This is the cover of a survey boat's electronics box, IP65. It stands mouth down on a flat metal lid that carries a computer, 28 mm high, and two lower modules. Datum: the lid's centre, x aft.

- The lid offers M3 screws from below at x ±113 with y 0 and ±103 mm, and at x 0 with y ±103 mm. A 3 mm foam gasket between them must end at 2 mm.
- A 170 x 100 mm circuit board hangs inside, its long side across the boat, on six M3 points: two rows 90 mm apart, each of three at 80 mm pitch along the long side, centred on the board.
- Sixteen M12 panel sockets, five SMA sockets and an M12 pressure vent are needed. The sockets must be reached from above, through a hatch that ends 24 mm aft of the datum.
- The roof is 146 mm above the lid. Plugs stand 34 mm high, with leads above them.

Spray and condensation; 60 a year.

At 60 a year, with an inward rim and posts on the inside, a mould would need moving cores. I print the box in PA12 and paint it to close the pores.

It measures 240 x 220 x 72 mm with 3 mm walls. The rim turns inward, 15 mm wide and 8 mm thick, to back the gasket and hold the screw inserts without widening the box. At each of the eight screws a solid stop stands 2 mm proud, so the gasket cannot be crushed further.

All sockets are in the top: sixteen 12.5 mm holes and five 6.5 mm holes, between x −92 and −8 mm, well inside the hatch. The board hangs beside them, centred at x 53 mm, so their tails and nuts have free depth. Its posts leave about 33 mm of height between the board and the level of the computer's top for plugs and leads.

The vent is in a side wall. With its gasket the box stands 74 mm above the lid, leaving 72 mm under the roof.

CAD program (FreeCAD, mm):

```python
"""Control box. The origin is in the middle of the top's outer face, 74 mm above the lid; x points aft, y to port and z down to the lid."""

import FreeCAD as App
import Part
from FreeCAD import Vector

SEAL_GAP = 2
STOP_D = 8
BOX = (240, 220, 72)
BOX_WALL = 3
BOX_RIM = (15, 8)
BOX_R = 8
BOX_SCREWS = [(x, y) for x in (-113, 0, 113) for y in (-103, 0, 103) if x or y]
SOCKET_X, SOCKET_Y = [-92 + 28 * k for k in range(4)], (80, 40)  # on top, under the hatch's opening
BOARD_Z = 11
BOARD_AT = App.Placement(Vector(53, 0, BOARD_Z), App.Rotation(Vector(0, 0, 1), 90))
BOARD_HOLES = [(x, y) for x in (-80, 0, 80) for y in (-45, 45)]
SMA_X, BOX_VENT = [-92 + 21 * k for k in range(5)], (-50, 30)
UP, DOWN = Vector(0, 0, 1), Vector(0, 0, -1)


def boss(places, d, length, way=UP):
    """Cylinders that rise from the places along the way, or sink if the length is negative."""
    axis = way if length > 0 else way * -1
    return [Part.makeCylinder(d / 2, abs(length), at, axis) for at in places]


def rounded(w, h, r, z, height):
    block = Part.makeBox(w, h, height, Vector(-w / 2, -h / 2, z))
    return block.makeFillet(r, [e for e in block.Edges if e.BoundBox.ZLength > height / 2])


def box_outline(inset, z, height):
    return rounded(BOX[0] - 2 * inset, BOX[1] - 2 * inset, max(BOX_R - inset, 4), z, height)


BOX_SOCKETS = [Vector(x, -s * y, 0) for s in (-1, 1) for x in SOCKET_X for y in SOCKET_Y]
BOX_SMAS = [Vector(x, 0, 0) for x in SMA_X]
BOX_BREATHER = Vector(BOX_VENT[0], BOX[1] / 2, BOX_VENT[1])
BOARD_POSTS = [BOARD_AT.multVec(Vector(x, y, 0)) for x, y in BOARD_HOLES]
RIM_POSTS = [Vector(x, y, BOX[2] + SEAL_GAP) for x, y in BOX_SCREWS]

h, (rim, rim_t) = BOX[2], BOX_RIM
p = box_outline(0, 0, h)
p = p.cut(box_outline(BOX_WALL, BOX_WALL, h - rim_t - BOX_WALL))
p = p.cut(box_outline(rim, h - rim_t, rim_t))
p = p.multiFuse(boss(BOARD_POSTS, 9, -BOARD_Z) + boss(RIM_POSTS, STOP_D, -SEAL_GAP)).removeSplitter()

bores = boss(BOX_SOCKETS, 12.5, -BOX_WALL, DOWN)
bores += boss([BOX_BREATHER], 12.5, -BOX_WALL, Vector(0, 1, 0))
bores += boss(BOX_SMAS, 6.5, -BOX_WALL, DOWN)
bores += boss(BOARD_POSTS + RIM_POSTS, 4, -6.5)

result = p.cut(bores).removeSplitter()
Part.show(result)
```
